- Holds 1 L of sterile liquid in a disposable assembly; the user reads the level through its wall.
- Datum: the rim's plane and the neck's axis.
- Cap: 38-430 thread, 37.3 mm over the crests, pitch 4.23 mm. Its skirt reaches 22.8 mm below the rim.
- A flat gasket, 34.4 mm outside, seals on the rim. A locating skirt, 28.8 mm in diameter and 4 mm long, enters the mouth.
- A dip tube ends 211.3 mm below the rim, 46 mm off the axis, and should all but touch the floor.
- Top mark 1,000 mL ±5%, with marks every 50 mL down to 100.
- Footprint at most 105 x 105 mm.
- Pressure 0.14 bar. Gamma sterilised, stored at -40 to +70 °C, sometimes frozen full.
- 20,000 a year.

The bottle must be clear, hollow and wider than its neck, so I blow mould it in PETG, which stays clear enough after gamma.

A 92 mm square with 20 mm corners and 1.5 mm walls has 76.3 cm² inside. The litre then stands at 135 mm and 50 mL takes 6.6 mm. The space above holds the 9% that ice adds. The mould parts on the diagonal, which gives all four flats draft.

At 0.14 bar the flats see about 0.014 x 89² / (2 x 1.5²) = 25 MPa. They hold but bulge, so the scale is read unpressurised.

The floor rises 2.5 mm in the middle, so the bottle stands on its outer ring, and the last liquid runs outward to the dip tube. The mouth is a straight 30 mm bore with thread and flange solid on it, which gives the gasket a firm end face. The 42 mm flange lies 26 mm below the rim, clear of the cap.

CAD program (CadQuery, mm):

```python
"""Bottle. Z = 0 is the plane it stands on; the rim, the brief's datum, lies at Z = 213."""

from math import cos, radians, tan
import cadquery as cq

BODY_W, CORNER_R, HEEL_R, SHOULDER_R, NECK_R = 92, 20, 10, 7, 4
WALL = 1.5
SHOULDER_Z, SHOULDER_SLOPE = 178.5, 35
NECK_D, RIM_Z = 33, 213
RING_D, RING_Z, RING_H = 42, 184.5, 2.5
THREAD_D = 37.3
THREAD_L = 11
PUSH_UP_D, PUSH_UP_H = 60, 2.5
TICK_X, TICK_LONG, TICK_SHORT, TICK_W, TICK_DEPTH = -17, 8, 4, 0.8, 0.3
LITRE_Z, TICK_STEP, TICKS = 135, 6.6, 19  # a tick every 50 mL, from 1000 down to 100


def turned(*points):
    """A solid of revolution about Z from its (radius, height) outline."""
    return cq.Workplane("XZ").polyline(points).close().revolve(360, (0, 0, 0), (0, 1, 0))


def bottle_form(inset=0):
    """The bottle's plain outside, or with an inset the room within."""
    slope, neck = radians(SHOULDER_SLOPE), NECK_D / 2 - inset
    cone = lambda r: SHOULDER_Z - (r - NECK_D / 2) * tan(slope) - inset / cos(slope)
    dome_r = PUSH_UP_D**2 / (8 * PUSH_UP_H) + PUSH_UP_H / 2
    width = BODY_W - 2 * inset
    form = (
        cq.Workplane("XY", origin=(0, 0, inset))
        .box(width, width, RIM_Z, centered=(True, True, False))
        .edges("|Z")
        .fillet(CORNER_R - inset)
        .faces("<Z")
        .edges()
        .fillet(HEEL_R - inset)
    )
    # Conical shoulder and neck; the cone meets each flat in an arch
    form = form.intersect(
        turned((0, 0), (BODY_W, 0), (BODY_W, cone(BODY_W)), (neck, cone(neck)), (neck, RIM_Z), (0, RIM_Z))
    )
    form = (
        form.edges()
        .filter(lambda e: cone(BODY_W) < e.BoundingBox().zmin and e.Center().z < cone(BODY_W / 2 - SHOULDER_R))
        .fillet(SHOULDER_R - inset)
    )
    form = (
        form.edges("%CIRCLE")
        .filter(lambda e: abs(e.Center().z - SHOULDER_Z) < WALL)
        .fillet(NECK_R + inset)
    )
    return form.cut(cq.Workplane("XY", origin=(0, 0, PUSH_UP_H - dome_r)).sphere(dome_r + inset))


def bottle_outside():
    ring = turned((0, 0), (RING_D / 2, 0), (RING_D / 2, 1), (NECK_D / 2, RING_H), (0, RING_H))
    thread = turned(
        (0, (NECK_D - THREAD_D) / 2),
        (NECK_D / 2, (NECK_D - THREAD_D) / 2),
        (THREAD_D / 2, 0),
        (THREAD_D / 2, THREAD_L),
        (0, THREAD_L),
    )
    bottle = (
        bottle_form()
        .union(ring.translate((0, 0, RING_Z)))
        .union(thread.translate((0, 0, RIM_Z - THREAD_L)))
    )
    for k in range(TICKS):
        length = TICK_SHORT if k % 2 else TICK_LONG
        tick = (
            cq.Workplane("XZ", origin=(TICK_X + length / 2, -BODY_W / 2, LITRE_Z - k * TICK_STEP))
            .rect(length, TICK_W)
            .workplane(offset=-TICK_DEPTH)
            .rect(length - 2 * TICK_DEPTH, TICK_W - 2 * TICK_DEPTH)
            .loft()
        )
        bottle = bottle.cut(tick)
    return bottle


result = bottle_outside().cut(bottle_form(WALL))
```
